- Holds a front caster wheel of a powered wheelchair under its swivel stem.
- Datum: the wheel axle. The tyre is 200 in diameter and 50 wide. Hub and spacers measure 54 between the fork's legs, on an M8 axle bolt.
- The upright stem's axis is 38 from the axle. The stem is 19.96 in diameter; its foot is 108 above the axle and an M8 cross bolt passes it 12 higher.
- The fixed head tube starts 162 above the axle, and the fork turns freely beneath it.
- Loads: 1.1 kN upward, and 750 N rearward when driven against a kerb.
- Rain, salt and stones. 600 a year.

The fork must carry an upright stem and reach an axle 38 mm to one side, so its body leans 19 degrees. A casting gives that shape in one piece. At 600 a year a sand pattern is affordable and a die is not. A356 casts well and keeps the part light.

The mould parts along a ridge down each leg. The legs' outer faces have 7.5 degrees of draft, the sloping shoulders above them 2 and the wheel gap 1.5. Above the axle pads the cast gap is 58 wide at its narrowest, 4 mm clear of the tyre each side, with 6 mm above it.

Only the working faces are machined: the axle pads to 54 apart, the bolt holes with their spot-faced seats, and a 20 mm stem hole. The stem sits about 30 mm deep, locked by its cross bolt. The fork's top ends about 24 mm below the head tube.

The model, in FreeCAD:

```python
"""Caster fork. The origin is on the wheel axle, and z runs up the fork's body; the stem, upright in use, here leans 19 degrees toward -x."""

import math
import FreeCAD as App
import Part
from FreeCAD import Vector

PIVOT_HOLE = 8.2
CASTER_D = 200
STEM_X = -761
TRAIL = 38
CASTER_AXLE = (STEM_X - TRAIL, CASTER_D / 2)
FORK_RAKE, FORK_TOP, FORK_HALF, FORK_EYE_R, FORK_GAP, FORK_CROWN, FORK_PAD, FORK_STOCK = 19, 146, 38, 16, 54, 106, 12, 2
FORK_RIDGE, FORK_EDGE, FORK_FACET, FORK_SPOT_Y, FORK_SPOT_D, FORK_BOLT_Y, FORK_BOLT_Z = 38, 33, (29, 116), 35, 21, 30, 220
STEM_D = 20
STEM_FOOT = 208


def seen(x, z):
    """A side-view point of the chassis, in the fork's frame."""
    turn = App.Rotation(Vector(0, 1, 0), -FORK_RAKE)
    return turn.multVec(Vector(x - CASTER_AXLE[0], 0, z - CASTER_AXLE[1]))


def outline(corners, z=0, grow=0):
    """A counterclockwise polygon at height z, offset outward by grow; a corner is (x, y) or (x, y, its own radius)."""
    up = Vector(0, 0, 1)
    ends = []
    for before, corner, after in zip(corners[-1:] + corners[:-1], corners, corners[1:] + corners[:1]):
        p = Vector(corner[0], corner[1], z)
        radius = corner[2] if len(corner) > 2 else 0
        u = (Vector(before[0], before[1], z) - p).normalize()
        v = (Vector(after[0], after[1], z) - p).normalize()
        n1, n2 = up.cross(u), v.cross(up)
        p = p + (n1 + n2) * (grow / (1 + n1.dot(n2)))
        if radius:
            radius += grow
            half = u.getAngle(v) / 2
            reach = radius / math.tan(half)
            middle = p + (u + v).normalize() * (radius * (1 / math.sin(half) - 1))
            ends.append((p + u * reach, middle, p + v * reach))
        else:
            ends.append((p, None, p))
    edges = []
    for (start, middle, end), following in zip(ends, ends[1:] + ends[:1]):
        if middle is not None:
            edges.append(Part.Arc(start, middle, end).toShape())
        edges.append(Part.LineSegment(end, following[0]).toShape())
    return Part.Wire(edges)


def prism(corners, half):
    """A polygon of the XY plane, extruded by half each way."""
    return Part.Face(outline(corners, -half)).extrude(Vector(0, 0, 2 * half))


def tapered(corners, amount, taper):
    """A polygon of the YZ plane, extruded along x and narrowing by taper."""
    grow = -abs(amount) * math.tan(math.radians(taper))
    solid = Part.makeLoft([outline(corners), outline(corners, amount, grow)], True, True)
    return solid.rotated(Vector(0, 0, 0), Vector(1, 1, 1), 120)


def both_halves(corners):
    return [*corners, *((-c[0], *c[1:]) for c in reversed(corners))]


FORK_BOLT = seen(STEM_X, FORK_BOLT_Z)
FORK_SPOTS = [(0, FORK_SPOT_Y, 0), (FORK_BOLT.x, FORK_BOLT_Y, FORK_BOLT.z)]
# both spot faces stand at the y given in FORK_SPOTS
STEM_SEAT = seen(STEM_X, STEM_FOOT)
STEM_WAY = Vector(-math.sin(math.radians(FORK_RAKE)), 0, math.cos(math.radians(FORK_RAKE)))


def fork_casting():
    """The ridge down each leg is the parting line."""
    eave = FORK_TOP - FORK_HALF * math.tan(math.radians(FORK_RAKE))
    side = [(0, -FORK_EYE_R - 2), (FORK_EYE_R - 3, -FORK_EYE_R + 2, 8), (FORK_HALF, eave, 3), (0, FORK_TOP), (-FORK_HALF, eave, 3), (3 - FORK_EYE_R, -FORK_EYE_R + 2, 8)]
    body = prism(side, FORK_RIDGE + 1).rotated(Vector(0, 0, 0), Vector(1, 0, 0), 90)

    ridges = [(0, -FORK_RIDGE), (FORK_HALF, -FORK_EDGE), (FORK_HALF, FORK_EDGE), (0, FORK_RIDGE), (-FORK_HALF, FORK_EDGE), (-FORK_HALF, -FORK_EDGE)]
    body = body.common(prism(ridges, FORK_TOP + 1))

    facets = both_halves([(FORK_RIDGE + 1, -30), (FORK_RIDGE + 1, FORK_FACET[1]), (FORK_FACET[0], FORK_TOP + 2)])
    body = body.common(tapered(facets, FORK_HALF + 1, 2).fuse(tapered(facets, -FORK_HALF - 1, 2)))

    gap = both_halves([(FORK_GAP / 2 - FORK_STOCK, -30), (FORK_GAP / 2 - FORK_STOCK, FORK_PAD), (FORK_GAP / 2 + FORK_STOCK, FORK_PAD + 6), (FORK_GAP / 2 + FORK_STOCK, FORK_CROWN, 14)])
    for way in (-1, 1):
        body = body.cut(tapered(gap, way * (FORK_HALF + 1), -1.5))
    return body


part = fork_casting()
part = part.cut(Part.makeBox(2 * FORK_HALF, FORK_GAP, 3 * FORK_EYE_R, Vector(-FORK_HALF, -FORK_GAP / 2, FORK_PAD + 6 - 3 * FORK_EYE_R)))
for x, y, z in FORK_SPOTS:
    part = part.cut(Part.makeCylinder(PIVOT_HOLE / 2, 2 * FORK_RIDGE, Vector(x, -FORK_RIDGE, z), Vector(0, 1, 0)))
    spot = Part.makeCylinder(FORK_SPOT_D / 2, FORK_RIDGE, Vector(x, y, z), Vector(0, 1, 0))
    part = part.cut(spot)
    part = part.cut(spot.mirror(Vector(0, 0, 0), Vector(0, 1, 0)))
part = part.cut(Part.makeCylinder(STEM_D / 2, 80, STEM_SEAT - STEM_WAY * 20, STEM_WAY))

result = part.removeSplitter()
Part.show(result)
```
